A sliding-gate motor has a plastic cover that thieves lift off. Design the piece that holds it down.

It stands on a steel band round the motor. Take the band's top edge as the datum height. The band's two side walls are 6 mm thick, 300 mm apart over their outer faces, and straight for about 120 mm from front to back. The cover between them is 260 mm wide at the datum, 240 at 249 mm up, and 180 across its flat top at 289 mm. The band can shift 2.5 mm sideways. The cover may rise only about 5 mm before it is stopped, and the band's own play uses 2 of those.

Somebody will pull upward at the middle with 500 N, and nothing may stay bent. It is used outdoors; 3,000 a year.

One strip over the cover is enough, so this is 40 x 5 mm S235 flat bar with rounded edges, cropped and given seven bends of one radius. Bar stock needs no cutting along its length.

The strip follows the cover. It stands upright for 30 mm, leans in to shoulders 254 mm wide, and closes over the top with a shallow peak 311 mm above the band. It clears the cover's top edges by 3 mm and its upper sides by nearly 4, more than the sideways shift.

If the feet gave no restraint, the lift would put 250 N x 147.5 mm / 167 mm³ = 221 MPa into the peak. S235 yields at 235, so 40 mm of width holds even then. In fact the side walls keep the welded feet from drawing together, so the real stress is lower and the width has some in hand. The feet end square and are butt welded to the side walls, flush with the outside. Zinc plating follows.

CAD program (FreeCAD, mm):

```python
"""Hoop. z = 0 is the band's lower edge; the datum, its top edge, is at z = BAND_H."""

import FreeCAD as App
import Part
from FreeCAD import Vector

PLATE = 5
BAND_H = 50
COLLAR_W = 300
HOOP_W = 40
HOOP_EDGE = 1
FOOT_Z = 80
SHOULDER_W, SHOULDER_Z = 254, 319
ROOF_W, ROOF_Z = 196, 346
PEAK_Z = 361


def mirrored(half):
    return [(-x, y) for x, y in reversed(half) if x] + half


def profile(line):
    points = [Vector(x, -HOOP_W / 2, z) for x, z in line]
    return Part.Face(Part.makePolygon(points + points[:1]))


def rounded_prism(face, radius):
    """Extrude across the hoop's width and round all corners but the lowest two."""
    prism = face.extrude(Vector(0, HOOP_W, 0))
    bottom = min(v.Z for v in prism.Vertexes)
    corners = [
        e for e in prism.Edges
        if abs(e.CenterOfMass.y) < HOOP_W / 4 and abs(e.Vertexes[0].Y - e.Vertexes[-1].Y) > HOOP_W / 2
        and e.CenterOfMass.z > bottom + 0.01
    ]
    return prism.makeFillet(radius, corners)


HOOP_LINE = mirrored([(0, PEAK_Z), (ROOF_W / 2, ROOF_Z), (SHOULDER_W / 2, SHOULDER_Z), (COLLAR_W / 2, FOOT_Z), (COLLAR_W / 2, BAND_H)])

# The opening runs out below the feet of the hoop
OPENING_LINE = [(-COLLAR_W / 2, 0)] + HOOP_LINE[1:-1] + [(COLLAR_W / 2, 0)]

opening = rounded_prism(profile(OPENING_LINE).makeOffset2D(-PLATE), PLATE)

hoop = rounded_prism(profile(HOOP_LINE), 2 * PLATE).cut(opening)

rims = [
    e for e in hoop.Edges
    if abs(e.CenterOfMass.y) > HOOP_W / 4 and e.CenterOfMass.z > BAND_H + HOOP_EDGE
]
result = hoop.makeFillet(HOOP_EDGE, rims)

Part.show(result)
```
